- Gives the moving jaw of a pack clamp its grip on soft packs of rock wool in film.
- Jaw: flat aluminium plate, 420 mm wide and 480 high. Along its top edge a 15 mm plate juts 10 mm forward over the face, with a weld in the corner.
- Pack: 500 mm wide, 300 high, up to 20 kg, pressed at its end.
- Force: 1,650 N from an air cylinder. The jaw opposite carries half of the weight.
- The film must not tear, and fibre dust is always present.
- Demand: 1,200 a year.

Half a pack is 98 N, held by 1,650 N. A friction of 0.06 would do at rest, and about 0.2 when stops triple the load. Bare aluminium on film, at about 0.15, would slip then, so the jaw gets a rubber face: NBR sheet, 3 mm thick, laser cut and glued on.

The pad covers the plate's full width of 420 mm, because a wide face spares the film. On a pack 300 mm high the pressure is 1,650 / (0.42 × 0.30) = 13 kPa.

It is 470 mm high and flush with the plate's lower edge. The 10 mm left free at the top clears the weld in the corner, on which the sheet would otherwise ride up and peel. The corners are rounded by 5 mm, since a sharp corner lifts first.

CAD program (build123d, mm):

```python
"""Jaw pad.

y = 0 is the top of the 15 mm plate, so the flat plate runs from y = -15 down to y = -495.
The pack meets the side at z = 0; the side at z = 3 is glued to the plate.
"""

import math
from collections import namedtuple
from build123d import *

Drilling = namedtuple("Drilling", "plane points d z0 z1 tap thread ream", defaults=(0, 0, False))
Facing = namedtuple("Facing", "plane at w h z0 z1 corner", defaults=(12,))
UP = Plane.XY
LEAD_IN = 0.5
DRILL_POINT = 118
JAW_HEAD = (120, 400, 15)
JAW_PLATE = (400, 480, 4)
PAD = (420, 470, 3)


def on(plane, z=0, angle=0, at=(0, 0), flip=False):
    """A place along the z of a plane."""
    return plane.location * Pos(*at, z) * Rot(0, 0, angle) * Rot(180 * flip, 0, 0)


def block(w, h, z0, z1, plane=UP, at=(0, 0), corner=0):
    with BuildSketch(Plane(on(plane, min(z0, z1), at=at))) as outline:
        RectangleRounded(w, h, corner) if corner else Rectangle(w, h)
    return Solid.extrude(outline.sketch.face(), plane.z_dir * abs(z1 - z0))


def rounded(corners):
    """A face from corners (x, y) or (x, y, radius)."""
    ends = []
    for before, here, after in zip(corners[-1:] + corners[:-1], corners, corners[1:] + corners[:1]):
        p, r = Vector(*here[:2]), here[2] if len(here) > 2 else 0
        a, b = (Vector(*before[:2]) - p).normalized(), (Vector(*after[:2]) - p).normalized()
        half = math.radians(a.get_angle(b)) / 2
        ends.append((p + a * (r / math.tan(half)), p + (a + b).normalized() * (r / math.sin(half) - r), p + b * (r / math.tan(half))) if r else (p, p, p))
    edges = []
    for arc, following in zip(ends, ends[1:] + ends[:1]):
        edges += [Edge.make_three_point_arc(*arc)] if arc[0] != arc[2] else []
        edges.append(Edge.make_line(arc[2], following[0]))
    face = Face(Wire(edges))
    return face if face.normal_at().Z > 0 else rounded(corners[::-1])


def spun(corners, plane=UP):
    """Corners (radius, z) revolved about the plane's z."""
    return plane.location * Solid.revolve(Plane.XZ * rounded(corners), 360, Axis.Z)


def oblong(x0, x1, y0, y1, r):
    return ((x0, y0, r), (x1, y0, r), (x1, y1, r), (x0, y1, r))


def removed(cut):
    """The metal that a machined feature takes away."""
    if isinstance(cut, Facing):
        return [block(cut.w, cut.h, cut.z0, cut.z1, cut.plane, cut.at, cut.corner)]
    r, depth = cut.d / 2, abs(cut.z1 - cut.z0)
    if isinstance(cut, Drilling):
        mouth = [(cut.tap / 2, 0), (cut.tap / 2, cut.thread), (r, cut.thread)] if cut.tap else [(r, 0)]
        section = [(0, 0), *mouth, (r, depth), (0, depth + r / math.tan(math.radians(DRILL_POINT / 2)))]
    elif cut.island:
        inner = cut.island / 2
        mouth = [(inner, LEAD_IN), (inner - LEAD_IN, 0)] if cut.fit else [(inner, 0)]
        section = [*mouth, (r, 0), (r, depth), (inner, depth)]
    else:
        section = [(0, 0), *([(r + LEAD_IN, 0), (r, LEAD_IN)] if cut.fit else [(r, 0)]), (r, depth), (0, depth)]
    tool = spun(section)
    return [on(cut.plane, cut.z0, at=p, flip=cut.z1 < cut.z0) * tool for p in cut.points]


def take(*solids):
    add(list(solids), mode=Mode.SUBTRACT)


def machine(cuts):
    for drilled in (False, True):
        if tools := [tool for cut in cuts if isinstance(cut, Drilling) == drilled for tool in removed(cut)]:
            take(*tools)


def centred(w, h, r=0, at=(0, 0)):
    return oblong(at[0] - w / 2, at[0] + w / 2, at[1] - h / 2, at[1] + h / 2, r)


corners = centred(*PAD[:2], 5, (0, -JAW_HEAD[2] - JAW_PLATE[1] + PAD[1] / 2))
t = PAD[2]
holes = ()
cuts = ()

with BuildPart() as piece:
    with BuildSketch():
        add(rounded(corners))
        for d, points in holes:
            with Locations(*points):
                Circle(d / 2, mode=Mode.SUBTRACT)
    extrude(amount=t)
    machine(cuts)

result = piece.part
```
